A small robot's 9 V battery lies between two leaning motors. This part carries it there and also takes the wheels' thrust off the motors' adhesive tape.

Everything is given in the upright plane across the robot, in mm from the battery's middle.

- Battery: 26.5 wide, 17.5 high, corners of radius 2.2, 46 g. It slides in and out from the rear.
- Motors: shaft-end faces centred at (±26.3, -2.6), axes leaning inward by 25.5° toward the top. Inner flats lie 5.6 from the axis. Rear bosses, 5 across, end 16.2 up the axis.
- Side boards: 1.6 thick, with plated 2.1 holes centred at (±25.9, 15.8) for soldering.
- Floor: 12.9 below the middle; keep at least 2 clear.
- Loads: 0.3 N up each motor axis, lasting; 45 N downward from the battery in a hard landing.
- 4,000 a year.

Only about 2.0 mm is free between each can and the battery's upper edge, so a wire fits where a strap with fixings wouldn't. I take 1.2 mm spring steel, tinned for soldering. It leaves 0.27 mm of play at the battery's upper edges and passes the slanted board holes.

One wire does the whole job, with six bends in one plane. From the side board it lies across the motor's rear boss and takes the thrust. It then turns down between can and battery, touches the can's inner flat 3 mm above the shaft end, and runs under the battery to the other side.

All bends have a centre-line radius of 2.8 mm, the battery's 2.2 mm corner plus half the wire, so the lower bends wrap its edges and one bending tool serves. The underside clears the floor by 2.9 mm. I estimate 800 MPa in the hard landing, which music wire should bear; a drop test must confirm it.

The part in CadQuery (millimetres):

```python
"""Battery cradle."""

import cadquery as cq
from math import acos, cos, degrees, radians, sin, sqrt

LEFT, RIGHT = -1, 1
SIDES = (LEFT, RIGHT)
BOARD = 1.6
PITCH = 20  # slope of the top board to the floor
TAPER = 13  # each seam to the middle line
FLARE = 30  # side boards, outward from square
NOSE_HALF = 5.7
BALL_D = 9.5
BALL_AT = (-4.8, 0, -3.8)
AXLE_D = 1.2  # wire of the robot's nose axle, used for the cradle too
MOTOR_AXIS_AT = (69, 21)  # on the side board
MOTOR_FLATS = 10
MOTOR_LENGTH = 15
MOTOR_REAR_BOSS = (5, 1.2)  # closed over the rear bush
SHAFT_LENGTH = 8
TAPE = (9, 11, 1.5)
TYRE_D = 10
TYRE_LENGTH = 7
TYRE_EDGE = 1
HUB_COLLAR = (6.5, 1)
HUB_BORE_DEPTH = 6.7  # the shaft bottoms with the collar 0.5 from the bush
BATTERY = (26.5, 17.5, 46.2)
BATTERY_CORNER = 2.2
SNAP_HEIGHT = 2.3
SNAP_BASE = (8, 0.5)
CRADLE_WIRE = AXLE_D
CRADLE_BEND = BATTERY_CORNER + CRADLE_WIRE / 2
CRADLE_AHEAD = 0.6  # of the motors' shafts
CRADLE_KNEE = 3  # from the motor's face to where the wire backs the can
CRADLE_PLAY = 0.2  # square to the motor's axis, between the outermost points of the elbow and the largest battery's upper edge; the nearest gap is 0.27
CRADLE_END = 1.3  # past the middle of the side board's hole
CROSS_X = 33.6
CROSS_LEAN = 17  # slope of the battery to the top board
SNAP_DROP = 9.8
BODY = cq.Location((0, 0, BALL_D / 2), (0, -PITCH, 0)) * cq.Location(-cq.Vector(BALL_AT))  # from the top board to the floor
REARWARD = cq.Vector(cos(radians(PITCH)), 0, -sin(radians(PITCH)))
UPWARD = cq.Vector(sin(radians(PITCH)), 0, cos(radians(PITCH)))
SEAM_START = cq.Vector(0, -NOSE_HALF, -BOARD)  # left seam; the boards meet at their inner edges
ALONG = cq.Vector(cos(radians(TAPER)), -sin(radians(TAPER)), 0)
LEVEL_OUT = cq.Vector(-sin(radians(TAPER)), -cos(radians(TAPER)), 0)
DOWN = LEVEL_OUT * sin(radians(FLARE)) - cq.Vector(0, 0, cos(radians(FLARE)))
OUT = LEVEL_OUT * cos(radians(FLARE)) + cq.Vector(0, 0, sin(radians(FLARE)))


def on_side(u, v, out=0.0):
    """A point of the left side board: along the seam, down from it, out from the inner face."""
    return SEAM_START + ALONG * u + DOWN * v + OUT * out


def world(point):
    return cq.Vector((BODY * cq.Location(point)).toTuple()[0])


def turned(v, angle):
    """A direction in the cradle's plane, turned counterclockwise by degrees."""
    c, s = cos(radians(angle)), sin(radians(angle))
    return cq.Vector(v.x * c - v.y * s, v.x * s + v.y * c, 0)


CROSS = cq.Plane((CROSS_X, 0, -BOARD / 2), (0, 1, 0), (cos(radians(CROSS_LEAN)), 0, -sin(radians(CROSS_LEAN))))
BATTERY_AT = CROSS.toWorldCoords((0, -SNAP_DROP, BOARD / 2 + SNAP_BASE[1] + SNAP_HEIGHT + BATTERY[2]))
SHAFT_WAY = (DOWN - ALONG * (DOWN.dot(REARWARD) / ALONG.dot(REARWARD))).normalized()
SHAFT_STEEP = -SHAFT_WAY.dot(UPWARD)
WHEEL_Z = SHAFT_LENGTH - HUB_BORE_DEPTH + HUB_COLLAR[1]  # from the motor's face to the tyre
RIM_HEIGHT = TYRE_EDGE + (TYRE_D / 2 - TYRE_EDGE) * sqrt(1 - SHAFT_STEEP**2)
MOTOR_AXIS = on_side(*MOTOR_AXIS_AT, -TAPE[2] - MOTOR_FLATS / 2)
MOTOR_FACE = MOTOR_AXIS + SHAFT_WAY * ((world(MOTOR_AXIS).z - RIM_HEIGHT) / SHAFT_STEEP + TYRE_EDGE - TYRE_LENGTH - WHEEL_Z)
CRADLE_FOOT = MOTOR_FACE - REARWARD * CRADLE_AHEAD
CRADLE = cq.Plane(
    BATTERY_AT + CROSS.zDir * ((CRADLE_FOOT - BATTERY_AT).dot(REARWARD) / CROSS.zDir.dot(REARWARD)),
    (0, 1, 0),
    REARWARD,
)
ARM_WAY = SHAFT_WAY.cross(REARWARD)
ARM_HEIGHT = MOTOR_LENGTH + MOTOR_REAR_BOSS[1] + CRADLE_WIRE / 2
ARM_CROSSING = CRADLE_FOOT - SHAFT_WAY * ARM_HEIGHT + ARM_WAY * ((on_side(0, 0, BOARD / 2) - CRADLE_FOOT).dot(OUT) / ARM_WAY.dot(OUT))


def cradle_corners():
    """The left half, from the side board to the sole: end, elbow, knee and ankle."""
    face, crossing = CRADLE.toLocalCoords(CRADLE_FOOT), CRADLE.toLocalCoords(ARM_CROSSING)
    up = CRADLE.toLocalCoords(CRADLE.origin - SHAFT_WAY)
    inward = turned(up, -90)
    # Centres of the bends: the ankle wraps the battery's lower edge, the knee touches the can, the elbow stands beside the upper edge
    ankle, edge = (cq.Vector(BATTERY_CORNER - BATTERY[0] / 2, side * (BATTERY[1] / 2 - BATTERY_CORNER), 0) for side in SIDES)
    to_flat = ((MOTOR_FLATS + CRADLE_WIRE) / 2 - CRADLE_AHEAD * REARWARD.dot(OUT)) / ARM_WAY.dot(OUT)
    knee = face + up * CRADLE_KNEE + inward * (to_flat + CRADLE_BEND)
    elbow = face + up * (ARM_HEIGHT - CRADLE_BEND) + inward * ((edge - face).dot(inward) - 2 * CRADLE_BEND - CRADLE_PLAY)
    leg = turned((knee - elbow).normalized(), degrees(acos(2 * CRADLE_BEND / (knee - elbow).Length)))
    shin = turned((ankle - knee).normalized(), -90)
    bends = [(elbow, up, leg), (knee, -leg, shin), (ankle, shin, cq.Vector(0, -1, 0))]
    return [crossing - inward * CRADLE_END, *(centre + (a + b) * (CRADLE_BEND / (1 + a.dot(b))) for centre, a, b in bends)]


left = [cq.Vector(corner.x, corner.y, 0) for corner in cradle_corners()]
right = [cq.Vector(-corner.x, corner.y, 0) for corner in left[::-1]]
path = cq.Wire.makePolygon(left + right).fillet(CRADLE_BEND)

result = (
    cq.Workplane(cq.Plane(left[0], (0, 0, 1), left[1] - left[0]))
    .circle(CRADLE_WIRE / 2)
    .sweep(path)
)
```
